A hydraulic cylinder swings a road broom from side to side, and its fixed end needs an anchor on the headstock's upright mast plate. The cylinder's 20 mm pin stands vertically, 45 mm out from the plate's face. Its clevis has a 16 mm slot whose bottom is 36 mm from the pin. In use the cylinder's line turns from 11 degrees rearward to 49 degrees forward of square to the plate. The relief valve limits its force to 12.6 kN in push and 8.8 kN in pull. It works outdoors in dust and spray, and 30 are made a year.

The clevis slot leaves room for 15 mm plate with half a millimetre on each side, so the lug is one flat S355 plate, laser-cut and welded edge-on to the mast.

With the cylinder at 49 degrees, about 9.4 kN acts along the mast plate, 45 mm from the weld. That is 425 N m. I make the root 72 mm wide, which brings the bending there to 33 MPa and leaves the weld a long seam on both faces. Towards the pin the lug tapers, because the clevis has to turn round it through 60 degrees. Its rounded end reaches 24 mm past the pin's centre, well short of the slot's bottom at 36.

Pressure between pin and hole is 12.6 kN over 20 x 15 mm, or 42 MPa. The pin doesn't run continuously, so the hole is reamed after welding and has no bush.

The model, in CadQuery:

```python
"""Swing lug. Stands out from the mast's right plate, and carries the swing cylinder.

Origin: on the pin's axis, halfway through the lug's thickness; z is up, and the mast plate's face is at x = 45.
"""

import cadquery as cq

SHORT_GRIP = 120
PLATE_T = 15
SWING_BASE = (-105, -1250)
SWING_LUG_W = 72
CLEVIS_PIN_D = 20
CLEVIS_R = 24

root = -SHORT_GRIP / 2 - SWING_BASE[0]
lug = (
    cq.Workplane("XY")
    .polyline([(root, -SWING_LUG_W / 2), (root, SWING_LUG_W / 2), (-CLEVIS_R, CLEVIS_R - 4), (-CLEVIS_R, 4 - CLEVIS_R)])
    .close()
    .extrude(PLATE_T / 2, both=True)
    .edges("|Z")
    .edges("<X")
    .fillet(CLEVIS_R - 2)
    .faces(">Z")
    .workplane(origin=(0, 0, 0))
    .hole(CLEVIS_PIN_D)
)

result = lug
```
